- Protects the wing tip of a belly-landing flying wing, and anchors the screw that holds the removable winglet.
- Datum: the screw's axis, and the flat seat on the winglet's foam underside, to which the part is bonded.
- A tongue from the wing, 2.8 mm thick, has its underside 7 mm above the seat. The screw must clamp it from above against this part.
- The screw is a nylon M3 x 16 thumb screw whose head bears 18.5 mm above the seat, on an ABS bush glued into the winglet. The bush reaches down through the foam to 0.15 mm above the tongue.
- The wing ends 12 mm inboard of the axis, and the winglet starts to bend up 25 mm outboard.
- With the aircraft level on its belly, the seat is 40 mm above the ground; the tip drops onto grass at the end of most landings. Allow 23 N, half a 0.46 kg panel at 10 g.
- Two per aircraft: 16,000 a year.

Skid and screw anchor sit on the same axis, so one ABS moulding does both jobs.

The runner is 62 mm long, 11 mm wide and 11 mm deep. It sits mostly behind the screw and slides lengthwise over grass. Its sides lean in by 12° and its lower edges are rounded to 2 mm, so that it does not dig in. It is hollow, with walls of about 1.4 mm and a sole of 1.8 mm, because mass at the tip is costly.

An 8 mm post rises through the foam to 0.15 mm below the tongue. The screw closes that gap and then clamps the tongue on plastic, so the foam is not crushed. The post takes a brass M3 insert, since the owner undoes this screw often. Below the insert the bore continues but stays closed at the sole, which keeps dirt out.

It is injection-moulded and parted on the glue face.

The model, in CadQuery:

```python
"""Tip skid."""

import math
import cadquery as cq

TIP_PADS, SKID_L, SKID_W, SKID_DEEP, SKID_AFT = (-7, 11.5), 62, 11, 11, 20
POST_D = 8
TIP_PLAY = 0.15


def tan(angle):
    return math.tan(math.radians(angle))


def rod(start, end, d, draft=0):
    """An upright round from height start to end, d across at the start, that narrows by draft degrees a side."""
    length = abs(end - start)
    way = cq.Vector(0, 0, 1 if end > start else -1)
    if draft:
        solid = cq.Solid.makeCone(d / 2, d / 2 - length * tan(draft), length, cq.Vector(0, 0, start), way)
    else:
        solid = cq.Solid.makeCylinder(d / 2, length, cq.Vector(0, 0, start), way)
    return cq.Workplane(obj=solid)


def skid_plan(start=0, play=0):
    return (
        cq.Workplane("XY", origin=(0, 0, start))
        .center(0, -SKID_AFT)
        .slot2D(SKID_L + 2 * play, SKID_W + 2 * play, 90)
    )


top, floor = -TIP_PLAY - TIP_PADS[0], 1.8 - SKID_DEEP

cells = skid_plan(0.2, -1.5).extrude(floor - 0.2, taper=11).cut(rod(0.2, floor, POST_D + 0.3, -0.6))

skid = (
    skid_plan()
    .extrude(-SKID_DEEP, taper=12)
    .faces("<Z")
    .edges()
    .fillet(2)
    .union(rod(0, top, POST_D, 0.6))
    .cut(cells)
    .cut(rod(top, top - 4.5, 4))  # for an M3 insert
    .cut(rod(top - 4.5, floor, 3.6, 0.55))
)

result = skid
```
